- Keeps the battery on its shelf in a robot that crews tilt to any angle.
- Battery: 270 x 130 x 84 mm, 4.5 kg. It is taken out by hand, without tools.
- Datum: the shelf's floor, at the battery's middle.
- Two M5 studs rise 13 mm from the floor at x ±165; each takes a spring washer and a wing nut that sweeps 12.5 mm round it.
- Two foam pads, 40 x 50 mm and 6 mm thick when free, lie on the battery's top at x ±100.
- Room: the shelf's end walls are at x ±198, and the lid's stiffener hangs 101 mm above the floor. Bolts through the end walls reach in to x ±187, 14 mm above the floor, and the clamp's feet must pass them.
- The shelf's front and rear walls rise 16 mm from the floor, 2 mm clear of the battery, and stop it sliding forward or back.
- Inside a damp, vented hull.
- One per robot, 300 a year.

Upside down, the battery hangs 44 N on this part. One strap over the top is enough, so I bend a hat from 2 mm 5052, 50 mm wide to match the pads.

The pads press near the ends. 22 N at 36 mm from each upright is 0.8 N m, which on a 50 x 2 mm strip is 24 MPa.

The uprights stand 1 mm clear of the battery at each end, so they also stop it sliding sideways. The strap lies 4.5 mm above the battery, which squeezes each pad by 1.5 mm and holds without rattling. Its top is at 90.5 mm, below the lid's stiffener.

The feet run out to x ±178, far enough for the wing nuts to turn without leaving their seat. Their 6.6 mm holes are wide for M5 studs, so the clamp drops on even when it is held crooked.

The model, in OpenSCAD:

```openscad
// Battery clamp.

$fn = 96;
eps = 0.01;

SIDES = [1, -1];  // left, right
CLEAR_6 = 6.6;  // clearance hole, ISO 273
PAN_T = 2;
BATTERY = [270, 130, 84];
CLAMP_HALF = 178;
CLAMP_W = 50;
PAD_GAP = 4.5;
CLAMP_STUDS = [for (s = SIDES) [s * 165, 0]];

half = BATTERY[0] / 2 + PAN_T + 1;
top = BATTERY[2] + PAD_GAP + PAN_T;

function reversed(points) = [for (k = [len(points) - 1 : -1 : 0]) points[k]];

// A quarter turn about centre, from angle start; way is 1 or -1.
function bend(centre, r, start, way) =
    let (steps = $fn / 4)
    [for (k = [0 : steps])
        let (a = start + way * 90 * k / steps)
        centre + r * [cos(a), sin(a)]];

// One skin of the sheet from foot to foot, at a depth below its upper face.
function skin(depth) =
    let (side = concat(
        [[CLAMP_HALF, PAN_T - depth]],
        bend([half + PAN_T, 2 * PAN_T], PAN_T + depth, 270, -1),
        bend([half - 2 * PAN_T, top - 2 * PAN_T], 2 * PAN_T - depth, 0, 1)
    ))
    concat(side, [for (p = reversed(side)) [-p[0], p[1]]]);

// The section of the sheet, bent at a radius of one thickness.
module folded() {
    polygon(concat(skin(0), reversed(skin(PAN_T))));
}

difference() {
    rotate([90, 0, 0])
        linear_extrude(CLAMP_W, center = true)
            folded();
    for (p = CLAMP_STUDS)
        translate([p[0], p[1], -eps])
            cylinder(h = PAN_T + 2 * eps, d = CLEAR_6);
}
```
